Cartridge fuses in a 30 A switch are pushed in and pulled out by hand. One of these parts holds each end and carries the current.

- Fuse cap: 20.6 mm across, 13 mm long, brass.
- Cap axis 16 mm above a flat copper strap.
- Fixed to the strap by one M4 screw with a 9 mm conical washer; washer and head together stand 4.1 mm high, under the cap.
- The fuse goes in from above, with up to 100 N for both ends together, and must not drop out when the unit hangs upside down.
- No lasting set after many fuse changes.
- Indoor air, warm from the fuse.
- Demand: 18,000 a year.

Holding a fuse upside down takes jaws that close past its middle, and those have to spring open at every change. The clip is one strip, 0.8 x 10.5 mm, blanked and formed on a multi-slide, then tinned. At 18,000 a year the tools pay.

The jaws follow the cap's own radius, 10.3 mm, and narrow above it to a throat of about 17.9 mm. Each jaw therefore opens some 1.4 mm as the cap passes. Over 22 mm of height that is 1.5 x 130,000 x 0.8 x 1.4/22² = about 450 MPa. Plain copper would stay bent; hardened beryllium copper springs back. The lips flare outwards to lead the cap in.

The flat base is about 9.5 mm wide, just enough for the washer. Clip, washer and head stack to 4.9 mm, and the cap's underside is at 5.7.

At nominal size the jaws only touch the cap. Their pressure comes from the inward set given in forming, which has to be tested.

The part in OpenSCAD (millimetres):

```openscad
// Fuse clip. Its jaws lie on a class R cap, 20.6 across.

$fn = 96;

M4_CLEAR = 4.5;
CAP_D = 20.6;
FUSE_UP = 16;
CLIP_T = 0.8;
CLIP_W = 10.5;
eps = 0.01;

function polar(r, angle, centre = [0, 0]) = centre + r * [cos(angle), sin(angle)];

function reversed(list) = [for (i = [len(list) - 1 : -1 : 0]) list[i]];

function heading(a, b) = atan2(b.y - a.y, b.x - a.x);

// Points of a bend from heading h0 to h1, moved to the left of the centre line by side
function bend(corner, h0, h1, r, side) =
    let (
        turn = h1 - h0,
        s = sign(turn),
        centre = corner + s * r * (polar(1, h0 + 90) + polar(1, h1 + 90)) / (1 + cos(turn)),
        steps = ceil($fn * abs(turn) / 360)
    )
    [for (i = [0 : steps]) polar(side - s * r, h0 + turn * i / steps + 90, centre)];

// One face of the sheet, from end to end
function face(points, t, radii, side) =
    let (
        last = len(points) - 1,
        h = [for (i = [0 : last - 1]) heading(points[i], points[i + 1])]
    )
    concat(
        [polar(side, h[0] + 90, points[0])],
        [for (i = [1 : last - 1])
            each bend(points[i], h[i - 1], h[i], radii[i - 1] + t / 2, side)],
        [polar(side, h[last - 1] + 90, points[last])]
    );

// Section of sheet t thick along a centre line; radii holds the inner radius of each bend.
module bent(points, t, radii) {
    polygon(concat(
        face(points, t, radii, t / 2),
        reversed(face(points, t, radii, -t / 2))
    ));
}

r = (CAP_D + CLIP_T) / 2;
belly = [r / cos(18), FUSE_UP];
throat = polar(6.8, 108, belly);
half = [
    polar((FUSE_UP - CLIP_T / 2) / cos(18), -108, belly),
    belly,
    throat,
    polar(5, 60, throat)
];

difference() {
    rotate([90, 0, 90])
        linear_extrude(height = CLIP_W, center = true)
            bent(
                concat([for (p = reversed(half)) [-p.x, p.y]], half),
                CLIP_T,
                [1.6, CAP_D / 2, 1.6, 1.6, CAP_D / 2, 1.6]
            );
    translate([0, 0, -eps])
        cylinder(h = CLIP_T + 2 * eps, r = M4_CLEAR / 2);
}
```
